When a key is turned, this upright bar rises 8 mm and blocks six drawers. Heights count from its own pin, which is riveted in a 4 mm hole and stops the lowest drawer. The bar slides in a guide 29 x 5 mm inside, centred 7 mm behind the pin's axis. Five loose links, 14 mm wide and 4 mm thick, stand on it from 7 mm up, 568 mm high together; they need 10 mm of free height and go in from the front. The cam turns about an axis 603 mm up and 24.5 mm inward from the bar's inner face. It reaches 27 mm, swings from pointing inward to upright, and lies within 2 mm ahead of the pin's axis. The worktop is 636 mm up, and the bar must be free to rise 10 mm. A locked drawer pulls the pin with 200 N. It must fall back by its own weight. 600 a year.

The bar is a carrier for the links and a follower for the cam. I cut it by laser from 4 mm mild steel, as thick as the links, then bend, drill and zinc plate it. At 600 a year a stamping die wouldn't pay.

It is 28 mm wide, with 0.5 mm of play on each side in the guide. A notch 578 mm high, open at the front, takes the 568 mm of links and their 10 mm of free height. Behind it a spine 13.5 mm wide joins the two ends.

The top is bent inward as a flag, 52 mm long, which covers the cam from its start, with the tip 51.5 mm from the bar, through the whole quarter turn. The flag's underside is 622 mm above the pin. The upright cam reaches 630 mm, which gives the 8 mm lift. Its upper face, at 626 mm, leaves 10 mm below the worktop.

CAD program (CadQuery, mm):

```python
"""Lock bar. z = 0 is its lower end, 12 mm below the pin's axis; x = 0 is the pin's axis, and y = 0 the bar's inner face."""

import cadquery as cq

PLATE = 2
FRONTS = (60, 107, 107, 117, 117, 170)
GAP = 3
BOX_LIFTS = (2, *[4] * 5)
CASTER_H, BASE_H = 75, 20
BODY_H = sum(FRONTS) + 7 * GAP
DECK = CASTER_H + BASE_H
TOP = DECK + BODY_H
FRONT_Z = [TOP - sum(FRONTS[:k]) - k * GAP for k in range(1, 7)]
BOX_Z = [z + lift for z, lift in zip(FRONT_Z, BOX_LIFTS)]
LOCK_Z = FRONT_Z[0] + FRONTS[0] / 2
CAM_REACH = 27
LIFT, STACK_PLAY, PIN_GAP = 8, 10, 2  # PIN_GAP is the free height between a pin and the drawer's part over it
PIN_X = 44
PIN_D = 6
PIN_END = 7
PIN_TAIL = 4
PIN_HEAD = 6.4
LINK_W, BAR_W, BAR_T, BAR_PLAY, BAR_TAIL, FLAG = 14, 28, 4, 0.5, 12, 52
RAMP_UP = (-PLATE, *[8] * 4, 61)
RAMP_Z = [z + up for z, up in zip(BOX_Z, RAMP_UP)]
PIN_Z = [z - PIN_GAP - PIN_D / 2 for z in RAMP_Z]  # the pins that stop the drawers
LINK_Z, LINKS = [z + PIN_END for z in PIN_Z[1:]], [a - b for a, b in zip(PIN_Z, PIN_Z[1:])]
BAR_X = PIN_X + (BAR_W - LINK_W) / 2
BAR_Z = PIN_Z[-1] - BAR_TAIL
FLAG_Z = LOCK_Z + CAM_REACH - LIFT

flag_h = FLAG_Z - BAR_Z

# sheet folded square with an inside radius of BAR_T
bar = (
    cq.Workplane("YZ", origin=(BAR_X - PIN_X, 0, 0))
    .moveTo(0, 0)
    .lineTo(0, flag_h - BAR_T)
    .tangentArcPoint((BAR_T, BAR_T))
    .lineTo(FLAG, flag_h)
    .lineTo(FLAG, flag_h + BAR_T)
    .lineTo(BAR_T, flag_h + BAR_T)
    .tangentArcPoint((-2 * BAR_T, -2 * BAR_T))
    .lineTo(-BAR_T, 0)
    .close()
    .extrude(BAR_W / 2, both=True)
)

link_slot = cq.Workplane("XY", origin=(0, 0, LINK_Z[-1] - BAR_Z)).box(
    LINK_W + 2 * BAR_PLAY, 2 * BAR_T, sum(LINKS) + STACK_PLAY, centered=(True, True, False)
)
bar = bar.cut(link_slot)

result = (
    bar.copyWorkplane(cq.Workplane("XZ", origin=(0, -BAR_T, 0)))
    .pushPoints([(0, BAR_TAIL)])
    .cskHole(PIN_TAIL, PIN_HEAD, 90)
)
```
